- This column joins the foot of a counter balance to the head that carries its beam. Two side arms are fixed to it for good.
- Datum: the top face of the foot, on the column's axis.
- Foot: 16 mm thick here, with a 10.5 mm hole. A 2 mm washer and an 8.4 mm high M10 nut clamp from below.
- Head: seats 252 mm up. Its bore is 10 mm wide and 17 mm deep. An M4 flat-point screw enters from the back, 11 mm above the seat, and must keep the head in line with the arms.
- Arms: mild steel, with round roots 16 mm across and 6 mm long. The right one is centred 13 mm up, the left one 184 mm up. The foot's face must stay clear of their joints.
- Load: 17.5 N on either arm, 175 mm from the axis.
- Indoors; 2,000 a year.

Because the arms are mild steel and stay on for good, the pillar is S235 bar, 20 mm in diameter, so that they can be welded to it. It is turned, then milled.

Each arm has a blind socket 16.25 mm wide and 6 mm deep, which locates the root before welding. Under the lower socket 4.9 mm of bar remains. A 3 mm weld fillet therefore ends about 2 mm above the seating shoulder, which stays as turned.

The lower spigot is M10 and 29 mm long, enough for foot, washer and nut (26.4 mm). A relief 3 mm long and 7.8 mm across lets the thread run out below the shoulder. If that neck alone took the bending, it would see 17.5 × 175 / 46.6 = 66 MPa.

The upper spigot is 9.97 mm across and 16 mm long, 1 mm short of the head's bore. A milled flat 5 mm high, 4 mm from the axis, faces the set screw and lines up the head.

CAD program (FreeCAD, mm):

```python
"""Pillar."""

import FreeCAD as App
import Part
from FreeCAD import Vector

PLAY = 0.03
BASE_H = 74
PILLAR_D, PILLAR_H = 20, 252
SPIGOT_D, LOWER_SPIGOT, UPPER_SPIGOT = 10, 29, 16  # the lower one is M10, the upper one plain
RELIEF_D, RELIEF_W = 7.8, 3  # thread relief
SET_Z = 11
KEY_Y, KEY_W = 4, 5  # the set screw's flat on the spigot brings the head in line with the arms
UPPER_Z = 258
LOWER_Z = 87
SOCKET_D, SOCKET_FLOOR = 16.25, 4  # the arms' sockets end this far from the pillar's axis

pillar = Part.makeCylinder(PILLAR_D / 2, PILLAR_H)
upper_spigot = Part.makeCylinder((SPIGOT_D - PLAY) / 2, UPPER_SPIGOT, Vector(0, 0, PILLAR_H))
relief = Part.makeCylinder(RELIEF_D / 2, RELIEF_W, Vector(0, 0, -RELIEF_W))
lower_spigot = Part.makeCylinder(SPIGOT_D / 2, LOWER_SPIGOT - RELIEF_W, Vector(0, 0, -LOWER_SPIGOT))
pillar = pillar.multiFuse([upper_spigot, relief, lower_spigot]).removeSplitter()

end_edges = [
    e
    for e in pillar.Edges
    if e.CenterOfMass.z > PILLAR_H + UPPER_SPIGOT - 0.01 or e.CenterOfMass.z < -LOWER_SPIGOT + 0.01
]
pillar = pillar.makeChamfer(1, end_edges)

key = Part.makeBox(
    SPIGOT_D, SPIGOT_D, KEY_W, Vector(-SPIGOT_D / 2, KEY_Y, PILLAR_H + SET_Z - KEY_W / 2)
)
pillar = pillar.cut(key)

for side, z in ((1, LOWER_Z), (-1, UPPER_Z)):
    socket = Part.makeCylinder(
        SOCKET_D / 2, PILLAR_D, Vector(side * SOCKET_FLOOR, 0, z - BASE_H), Vector(side, 0, 0)
    )
    pillar = pillar.cut(socket)

result = pillar
Part.show(result)
```
